Please design the base plate of a welding cart. Everything stands on it, about 210 kg in all, and forklifts will pick the cart up under it. Datum: middle of the front edge, x to the right, y to the rear.

- The cart's walls stand on its rim: 620 wide, 900 long, front corners cut off 40 × 40.
- Four castors below, centred at (±262, 82) and (±262, 780). Their plates are 3 mm thick, with four 9 mm holes 60 apart in x and 80 in y.
- Three cases above, each with four M8 threads in its feet: at (-90 ±125, 572 ±285), (165 ±60, 700 ±145) and (165 ±60, 320 ±145).

Once the cases are in, the castor screws are hard to reach from above. Weight down here is welcome, because it steadies the cart. Workshop floors, knocks and wet. 300 a year.

One flat plate of S235, 8 mm thick, does the whole job without ribs. It weighs 620 × 900 × 8 mm × 7.85 g/cm³ = 35 kg, at the lowest place in the cart, where it helps most against tipping.

The thickness also gives the castors their threads. Sixteen M8 are tapped straight through, so no nuts are needed above. An M8×12 screw behind a 1.2 mm washer and the 3 mm castor plate reaches 7.8 mm into the floor and doesn't stand out on top. The cases are screwed from below through twelve 9 mm holes.

Laser cutting gives outline and holes in one setting, and the castor holes are tapped afterwards. The rim is broken 0.3 mm on both sides, so that it doesn't cut hands and the coating holds on the edge.

The part in build123d (millimetres):

```python
"""Floor."""

from functools import cache
from build123d import *

CLEAR = {2.5: 2.9, 3: 3.4, 4: 4.5, 5: 5.5, 6: 6.6, 8: 9}
CART_WIDE, CART_LONG, CORNER = 620, 900, 40
FLOOR_THICK = 8
EDGE_BREAK = 0.3  # the rim's cut edges are brushed off so far on both sides, before welding and coating
HALF = CART_WIDE / 2
CASTORS = [(-262, 82, -90), (262, 82, 0), (-262, 780, -90), (262, 780, -90)]  # place and heading
CASTOR_HOLES = (60, 80)
SOURCE = ((-90, 572), (300, 620, 480))  # middle and size
CONTROLLER = ((165, 700), (170, 340, 280))
CABINET = ((165, 320), (170, 340, 400))
UNIT_FOOT = 25
DOWN = (Align.CENTER, Align.CENTER, Align.MAX)


def outline(points, plane=Plane.XY):
    """A closed sketch. A third number with a point is the radius of the arc that leads to it."""
    with BuildSketch(plane) as sketch:
        with BuildLine():
            for a, b in zip(points, points[1:] + points[:1]):
                RadiusArc(a[:2], b[:2], b[2]) if len(b) > 2 else Line(a[:2], b[:2])
        make_face()
    return sketch.sketch


def drill(d, depth):
    """A hole that goes down from each current place."""
    Cylinder(d / 2, depth, align=DOWN, mode=Mode.SUBTRACT)


def corners(wide, long, middle=(0, 0)):
    return [(middle[0] + x * wide / 2, middle[1] + y * long / 2) for x in (-1, 1) for y in (-1, 1)]


def unit_screws(unit):
    return corners(unit[1][0] - 2 * UNIT_FOOT, unit[1][1] - 2 * UNIT_FOOT, unit[0])


CASTOR_SCREWS = [spot for x, y, _ in CASTORS for spot in corners(*CASTOR_HOLES, (x, y))]
UNIT_SCREWS = [spot for unit in (SOURCE, CONTROLLER, CABINET) for spot in unit_screws(unit)]


def cut_edges(sheet, thick):
    """All edges of a sheet but those across its thickness and along its bends."""
    smooth = {edge for face in sheet.faces().filter_by(GeomType.CYLINDER) for edge in face.edges().filter_by(GeomType.LINE)}
    return [edge for edge in sheet.edges() if edge not in smooth and abs(edge.length - thick) > 0.001]


def plan(long):
    """The floor's outline from above."""
    return [(CORNER - HALF, 0), (HALF - CORNER, 0), (HALF, CORNER), (HALF, long), (-HALF, long), (-HALF, CORNER)]


@cache
def make_floor():
    with BuildPart() as floor:
        extrude(outline(plan(CART_LONG)), FLOOR_THICK)
        chamfer(cut_edges(floor, FLOOR_THICK), EDGE_BREAK)
        with Locations([(x, y, FLOOR_THICK) for x, y in CASTOR_SCREWS]):
            drill(8, FLOOR_THICK)
        with Locations([(x, y, FLOOR_THICK) for x, y in UNIT_SCREWS]):
            drill(CLEAR[8], FLOOR_THICK)
    return floor.part


result = make_floor()
```
